A fitter closes a tube clamp with his fingers, often cold and oily, by turning two of these nuts. Datum: the bolt's axis and the clamp face that the nut bears on, in mm.

- The bolt is M8 × 1.25 and stands 11.5 out of the face when tight.
- The face is 14 high, with an 8.2 hole or open slot for the bolt.
- Torque is 3 N·m, which pulls 1.9 kN; an overload pulls 2.4 kN.
- A frame swings past close by. Whatever way the nut stops, it must stay inside a line from 9.5 off the axis at 4.5 above the face to 24 off the axis at 15 above it.
- It gets damp and is dropped.
- 40,000 a year.

The frame leaves little room near the face and plenty further out, so the wings lean outward: they start close to the hub and end 18.3 mm from the axis, 27 mm above the face. Pushed at 12 mm from the axis, each wing takes 125 N for 3 N·m.

I drop forge the nut in C45, with the wings in the parting plane. They are 3.6 mm thick with rounded rims, which suits both the dies and the fingers. The hub tapers from about 17 mm near the base to 13 mm at the top.

The base is faced and the M8 thread drilled and tapped in one set-up, so the base is square to the thread. At about 13 mm high the nut covers the bolt's tip. A small countersink at the base leads the thread in, and chrome keeps off rust.

CAD program (CadQuery, mm):

```python
"""Wing nut."""

from math import acos, atan2, cos, hypot, pi, sin
import cadquery as cq

BOLT_D = 8
NUT_BASE_D, NUT_TOP_D, NUT_HEIGHT, NUT_EDGE, NUT_MOUTH = 17.5, 13, 12.5, 1.5, 8.6
NUT_STOCK, NUT_CROWN = 0.8, 1.5  # on the forging, faced and drilled away
WING_THICK, WING_EDGE = 3.6, 1.7
WING_ROOT, WING_ROOT_R, WING_TIP, WING_TIP_R = (6, 4.5), 2.5, (12, 21), 6.3


def on_circle(centre, radius, angle):
    return centre[0] + radius * cos(angle), centre[1] + radius * sin(angle)


def wing_nut_forging():
    """The wings lie in the parting, y = 0. Both ends of the hub are crowned for draft; below z = 0 is stock."""
    dx, dz = WING_TIP[0] - WING_ROOT[0], WING_TIP[1] - WING_ROOT[1]
    way = atan2(dz, dx)
    spread = acos((WING_ROOT_R - WING_TIP_R) / hypot(dx, dz))
    inner, outer = way + spread, way - spread
    wings = (
        cq.Workplane("XZ")
        .moveTo(*on_circle(WING_ROOT, WING_ROOT_R, inner))
        .lineTo(*on_circle(WING_TIP, WING_TIP_R, inner))
        .threePointArc(on_circle(WING_TIP, WING_TIP_R, way), on_circle(WING_TIP, WING_TIP_R, outer))
        .lineTo(*on_circle(WING_ROOT, WING_ROOT_R, outer))
        .threePointArc(on_circle(WING_ROOT, WING_ROOT_R, way + pi), on_circle(WING_ROOT, WING_ROOT_R, inner))
        .close()
        .extrude(WING_THICK / 2, both=True)
        .edges("not |Y")
        .fillet(WING_EDGE)
        .mirror("YZ", union=True)
    )
    profile = (
        cq.Sketch()
        .polygon([
            (0, -2 * NUT_STOCK),
            (NUT_BASE_D / 2 - NUT_EDGE, -NUT_STOCK),
            (NUT_BASE_D / 2, NUT_STOCK),
            (NUT_TOP_D / 2, NUT_HEIGHT),
            (0, NUT_HEIGHT + NUT_CROWN),
            (0, -2 * NUT_STOCK),
        ])
        .vertices(">X or >>X[1]")
        .fillet(NUT_EDGE)
    )
    hub = cq.Workplane("YZ").placeSketch(profile).revolve(360, (0, 0, 0), (0, 1, 0))
    return hub.union(wings)


stock = cq.Workplane("XY").rect(2 * NUT_BASE_D, 2 * NUT_BASE_D).extrude(-NUT_HEIGHT)

result = (
    wing_nut_forging()
    .cut(stock)
    .faces("<Z")
    .workplane(origin=(0, 0, 0))
    .cskHole(BOLT_D, NUT_MOUTH, 90)
)
```
